The hub of a satellite's dish antenna needs a round wall, to keep sunlight and loose mesh away from the actuator inside. Datum: the top face of the hub's cap, on the dish's axis.
- The cap's rim is a cylinder 192.9 mm across. It runs down 23.5 mm from the datum, to a flange. The wall is bonded to it.
- A round lid, 192.2 mm across, stands on its own posts; its top is 104.5 mm above the datum. The wall should end level with it.
- Nothing rests on the wall, but it shakes with the hub at launch.
- −40 to 65 °C, in vacuum.
- As light as possible.
- One batch of 50 covers a year.

With no load but its own weight, the wall can be thin sheet: 0.5 mm of 5052, an alloy that rolls without cracking. The blank is laser-cut and rolled to 194 mm outside. Turning it from thick tube would cut most of the metal away, and a wall this thin would chatter.

It is 123 mm high. That covers 18.5 mm of the cap's rim for the bond, stays 5 mm clear of the flange and ends level with the lid. The inside is 193 mm, which leaves 0.1 mm on the diameter for adhesive. The ends stop 1 mm apart, so that the sheet can close on the rim without overlapping; a strip bonded behind shuts this seam. The surface is anodised.

The model, in FreeCAD:

```python
"""Drum. Its lower edge is z = 0, 18.5 below the datum. DRUM_Z and DRUM_TOP are heights in the whole satellite, where the datum is at 386.5."""

import math
import FreeCAD as App
import Part
from FreeCAD import Vector

DRUM_R = 97
DRUM_T = 0.5
DRUM_Z = 368
DRUM_TOP = 491
DRUM_SEAM = 1


def shell(radius, height, angle):
    """A strip rolled about z, from the x axis on."""
    outer = Part.makeCylinder(radius, height, Vector(0, 0, 0), Vector(0, 0, 1), angle)
    inner = Part.makeCylinder(radius - DRUM_T, height)
    return outer.cut(inner)


SEAM_ANGLE = math.degrees(DRUM_SEAM / DRUM_R)
DRUM = (DRUM_R, DRUM_TOP - DRUM_Z, 360 - SEAM_ANGLE)

result = shell(*DRUM)
Part.show(result)
```
